The turret of a rover's arm stands on a frame of two side plates, 90 mm long and 120 mm apart inside, on a common floor. Four equal cross rails brace the plates, two at the front and two at the rear, so eight are made a year. Measured from the floor's top and the frame's middle, each plate has M3 clearance holes at x -42 and 34, at heights of 9.5 and 25.5 mm for the lower rails and 81.5 and 97.5 mm for the upper ones. Springs fill the inside from x -29 to 28, and cables need a gap 30 mm high between the upper and lower rails. A 60 N sideways push at the shoulder, 175 mm above the floor, racks the frame, and gives each rail end about 1.3 N m. Weight on the turret should be kept low.

Racking tries to turn each rail end in the upright plane. The two screws resist it at 16 mm spacing, with about 80 N each, so the rail wants height rather than depth. I make it 35 mm high, which leaves 37 mm for the cables, and mill it from 6061 bar.

The web is 6 mm thick because the M3 end threads run into its edge, and a thinner one would leave little metal round them. Behind it the bar is pocketed to a channel 14 mm deep, with lips of 2 mm. That stays clear of the springs on both sides.

Three 25 mm holes take 24 g out of 78 g. They leave only 5 mm of height above and below, and there the lips carry much of the bending. The ends are tapped in a jig, so that all four rails fit any of the places.

CAD program (build123d, mm):

```python
"""Channel. The origin is the middle of the web's flat face: x runs along the rail, y is up, and z points along the frame's x, at the front and at the rear alike."""

from build123d import *

PITCH = {3: 0.5, 4: 0.7, 5: 0.8}
CAGE_W = 120
CHANNEL_H, CHANNEL_D, CHANNEL_WEB, CHANNEL_LIP, CHANNEL_HOLE, CHANNEL_PITCH, CHANNEL_SCREW = 35, 14, 6, 2, 25, 37, 8
X = Vector(1, 0, 0)
ON, BELOW = (Align.CENTER, Align.CENTER, Align.MIN), (Align.CENTER, Align.CENTER, Align.MAX)


def facing(point, way):
    """A place whose z points out of a face."""
    return Plane(origin=point, z_dir=way).location


def top(points, z):
    return [Pos(x, y, z) for x, y in points]


def lifted(places, height):
    return [place * Pos(0, 0, height) for place in places]


def drill(places, d, depth):
    with Locations(*lifted(places, 0.01)):
        Cylinder(d / 2, depth + 0.02, align=BELOW, mode=Mode.SUBTRACT)


def tap(places, d, depth):
    """Blind threads, with the tap drill three pitches deeper."""
    drill(places, d - PITCH[d], depth + 3 * PITCH[d])
    drill(places, d, depth)


CHANNEL_ENDS = [facing((s * CAGE_W / 2, y, CHANNEL_WEB / 2), X * s) for s in (-1, 1) for y in (-CHANNEL_SCREW, CHANNEL_SCREW)]

with BuildPart() as channel:
    Box(CAGE_W, CHANNEL_H, CHANNEL_D, align=ON)
    with Locations((0, 0, CHANNEL_WEB)):
        Box(CAGE_W, CHANNEL_H - 2 * CHANNEL_LIP, CHANNEL_D, align=ON, mode=Mode.SUBTRACT)
    drill(top([(k * CHANNEL_PITCH, 0) for k in (-1, 0, 1)], CHANNEL_WEB), CHANNEL_HOLE, CHANNEL_WEB)
    tap(CHANNEL_ENDS, 3, 7.5)

result = channel.part
```
